The fine wire of a contactor's coil cannot hold a circuit board by itself. Two of these parts stand in the coil's plastic bobbin and join each wire end to the board.
- Heights count from the top of the bobbin's boss, which is 3 mm across. A hole to suit the part goes 3.5 mm down into it.
- The board's rear face lies at 3 mm. It is 1.6 mm thick, with plated holes of 1.1 mm.
- The winding's end, 0.4 mm copper wire, is wrapped round the part between boss and board, then soldered. The board is soldered on afterwards.
- Current: up to 2.7 A for 0.1 s, then 0.16 A, 12 times an hour.
- It must not turn or pull out while the wire is wrapped.
- Two a coil make 120,000 a year.

A straight piece of round brass wire is enough here. It solders well once tinned, and a header cuts it to length and knurls the end that goes into the boss, so that it cannot turn under the wrapped wire. A plain pin would be only 0.01 mm larger than the boss's hole of 0.99 mm, and could turn or pull out. So the knurl has eight straight ridges, 1.1 mm across, from 0.5 to 3 mm above the lower end; each presses (1.1 - 0.99) / 2 = 0.055 mm into the hole's wall.

The diameter is 1 mm, which leaves 0.05 mm all round in the board's hole for solder. At the coldest start it carries 2.7 / 0.785 = 3.4 A/mm², and only for 0.1 s.

The length of 9 mm follows the stack: 3.5 mm in the boss, 3 mm for the wrapped wire, 1.6 mm through the board and 0.9 mm beyond it for the solder fillet.

CAD program (build123d, mm):

```python
"""Coil pin. Knurled where it sits in the bobbin.
z = 0 is the pin's lower end, 3.5 mm below the top of the bobbin's boss"""

from build123d import *

DRAFT = 0.5
COIL_PIN_D = 1
COIL_PIN_L = 9
KNURL_D, KNURL_Z = 1.1, (0.5, 3)  # pressed into the boss's hole of 0.99


def drafted(sketch, start, end, mode, angle, plane):
    """Extrudes a sketch that has its full size at start, and narrows towards end."""
    neutral = plane.offset(start)
    with BuildPart() as body:
        extrude(neutral * sketch, end - start, dir=plane.z_dir)
        if angle:
            sides = [face for face in body.faces() if abs(face.normal_at().dot(plane.z_dir)) < 0.5]
            draft(sides, neutral, angle if end > start else -angle)
    add(body.part, mode=mode)


def post(x, y, d, start, end, mode=Mode.ADD, angle=DRAFT, plane=Plane.XY):
    with BuildSketch() as shape:
        with Locations((x, y)):
            Circle(d / 2)
    drafted(shape.sketch, start, end, mode, angle, plane)


def knurl(d, start, end):
    """Eight straight ridges, d across: the corners of two crossed squares."""
    with BuildSketch() as shape:
        for turn in (0, 45):
            RegularPolygon(d / 2, 4, rotation=turn)
    drafted(shape.sketch, start, end, Mode.ADD, 0, Plane.XY)


with BuildPart() as pin:
    post(0, 0, COIL_PIN_D, 0, COIL_PIN_L, angle=0)
    knurl(KNURL_D, *KNURL_Z)

result = pin.part
```
